The left calf is held to an exoskeleton's shank lever by this cuff. From the knee axis at the lever's inner face: the lever is 16 mm wide, 10 mm forward, and ends 192 mm below, with M4 threads 101, 136.5 and 177 mm below; the calf, 390 mm round at the upper strap and 365 mm at the lower, has its outer side 38 mm inward and its middle about 3 mm forward. Two straps, 50 mm wide and 1.5 mm thick, pass round it 136 and 208 mm below, and a 3 mm foam pad goes between cuff and skin. At 20 N m on the knee the straps pull with 116 N, which also twists the cuff by 11 N m. It is worn for an hour at a time, must not cut into the leg, and five are needed a year.

A laminated shell would be thinner, but five a year don't repay a mould, so I print the cuff in PA12 powder.

The shell is 164 mm high and 82 mm wide, with a 69 mm inside radius. That is flatter than the calf, at about 60 mm, so its rims lie clear of the leg; they are also rounded to 1.2 mm. Each strap has a pair of slots, 56 × 4.5 mm. The pull bends the shell at the slots' ends, so it is 5 mm thick. I estimate 23 MPa there, still to be tested.

A rib bridges the 27 mm from shell to lever and flares into the shell on both sides. Solid, it would be heavy, so it is hollow. Its walls, and the shell beneath the hollow, are 2 mm at their thinnest, and openings between the screws let the powder out. Round each screw a 12.5 mm post is left. The M4 screws go in from the calf side, with their heads deep inside the posts, away from the leg.

The part in CadQuery (millimetres):

```python
"""Left shank cuff.

The origin is on the knee axis at the lever's outer face, 9 mm outward of its inner face: x backward, y up, z outward.
The cuff is first drawn for the right leg, with x forward, and then mirrored.
"""

import math
import cadquery as cq

CLEAR = {2: 2.4, 2.5: 2.9, 3: 3.4, 4: 4.5, 5: 5.5}
BAR_X = 10
SHANK_FACE = 0
SHANK_T = 9
SHANK_SEAT = SHANK_FACE - SHANK_T
SHANK_CUFF_SCREWS = (-101, -136.5, -177)
RIB_WALL = 2
RIM_R = 1.2
SLOT_W = 4.5
SLOT_L = 56
SHANK_CUFF_HALF = [(26, -242), (27, -106)]  # centres of the corners
SHANK_CUFF = dict(x=5, apex=-36, r=74, thick=5, half=SHANK_CUFF_HALF, corner=14, slots=27, straps=(-136, -208))
SHANK_RIB = (-195, -92)
SHANK_RIB_W = 21


def both_halves(half, x=0):
    return [(x + a, b) for a, b in half] + [(x - a, b) for a, b in reversed(half)]


def block(xs, ys, zs):
    size = [abs(b - a) for a, b in (xs, ys, zs)]
    return cq.Workplane("XY").box(*size).translate(tuple((a + b) / 2 for a, b in (xs, ys, zs)))


def about(middle, size):
    return middle - size / 2, middle + size / 2


def rod(plane, at, d, length):
    return cq.Workplane(plane, origin=at).circle(d / 2).extrude(length)


def slot(x, ys, width, z0, z1):
    return (
        cq.Workplane("XY", origin=(x, (ys[0] + ys[1]) / 2, z0))
        .slot2D(ys[1] - ys[0], width, 90)
        .extrude(z1 - z0)
    )


def cuff_axis(cuff, x):
    return (x, -300, cuff["apex"] - cuff["r"])


def cuff_face(cuff, x, depth=0):
    """The height of the shell's outer face, or of a layer below it, this far from its middle."""
    return cuff["apex"] - cuff["r"] + math.sqrt((cuff["r"] - depth) ** 2 - x**2)


def curved_plate(cuff, x):
    """The part of the cuff's curve that lies under its outline. Its rims are square to its faces."""
    drum = cq.Workplane(cq.Plane(origin=cuff_axis(cuff, x), xDir=(0, 0, -1), normal=(0, 1, 0))).cylinder(1400, cuff["r"])
    body = (
        cq.Workplane("XY", origin=(0, 0, cuff["apex"] - cuff["r"] / 2))
        .polyline(both_halves(cuff["half"], x))
        .close()
        .offset2D(cuff["corner"])
        .extrude(cuff["r"])
        .intersect(drum)
    )
    return cq.Workplane(obj=body.faces(">Z").val().thicken(-cuff["thick"]))


def cuff_shell(cuff, x):
    """The curved plate with its rounded rims and its strap slots, its middle at x."""
    shell = curved_plate(cuff, x).faces().sort(lambda f: f.Area())[-2:].edges().fillet(RIM_R)
    for up in cuff["straps"]:
        for side in (-1, 1):
            shell = shell.cut(slot(x + side * cuff["slots"], about(up, SLOT_L), SLOT_W, -100, 0))
    return shell


def rib_bar(x, top, width, rear, front, low, high):
    """A rib along the cuff that flares in hollow arcs to its feet (x, z)."""
    a, b = cq.Vector(x - width / 2, low, top), cq.Vector(x + width / 2, low, top)
    c, d = cq.Vector(front[0], low, front[1]), cq.Vector(rear[0], low, rear[1])
    section = cq.Wire.assembleEdges(
        [
            cq.Edge.makeLine(a, b),
            cq.Edge.makeTangentArc(b, cq.Vector(0.05, 0, -1), c),
            cq.Edge.makeLine(c, d),
            cq.Edge.makeTangentArc(a, cq.Vector(-0.05, 0, -1), d),
        ]
    )
    return cq.Workplane(obj=cq.Solid.extrudeLinear(section, [], cq.Vector(0, high - low, 0)))


SHANK_SCREW_Z = SHANK_SEAT - 6.5  # seat of the cuff's screws, inside the rib
SHANK_POST_D = 12.5  # round each of them


def make_right_shank_cuff():
    cuff, seat, x, foot = SHANK_CUFF, SHANK_SEAT, SHANK_CUFF["x"], cuff_face(SHANK_CUFF, 22, 1)
    (low, high), spans = SHANK_RIB, [(lower + 7, upper - 7) for upper, lower in zip(SHANK_CUFF_SCREWS, SHANK_CUFF_SCREWS[1:])]

    rib = (
        rib_bar(BAR_X, seat, SHANK_RIB_W, (x - 22, foot), (x + 22.5, foot), low - 16, high)
        .cut(rod("YZ", (-40, low - 16, cuff["apex"] + 13), 32, 100))  # the rib runs out in a cove
        .cut(block((-40, 60), (low - 20, low), (cuff["apex"] + 13, 0)))
        .cut(rod("ZX", cuff_axis(cuff, x), 2 * cuff["r"] - cuff["thick"], 700))
    )

    # round the screws' posts
    hollow = rib_bar(
        BAR_X,
        seat - RIB_WALL,
        SHANK_RIB_W - 2 * RIB_WALL,
        (x - 16.5, foot - 1),
        (x + 18.5, foot - 1),
        low + RIB_WALL,
        SHANK_CUFF_SCREWS[0],
    ).cut(rod("ZX", cuff_axis(cuff, x), 2 * (cuff["r"] - cuff["thick"] + RIB_WALL), 700))
    for up in SHANK_CUFF_SCREWS:
        hollow = hollow.cut(rod("XY", (BAR_X, up, seat), SHANK_POST_D, -40))
        hollow = hollow.cut(block(about(BAR_X, SHANK_RIB_W), about(up, SHANK_POST_D + 1), (SHANK_SCREW_Z, seat)))

    shell = cuff_shell(cuff, x)
    for lower, upper in spans:  # the powder leaves by these
        shell = shell.cut(slot(BAR_X, (lower + 2, upper - 2), 10, -60, 0))
    shell = shell.union(rib).cut(hollow)
    for up in SHANK_CUFF_SCREWS:
        shell = shell.cut(rod("XY", (BAR_X, up, seat), CLEAR[4], -10))
        shell = shell.cut(rod("XY", (BAR_X, up, SHANK_SCREW_Z), 8.5, -40))
    return shell


right = make_right_shank_cuff()

result = right.mirror("YZ")
```
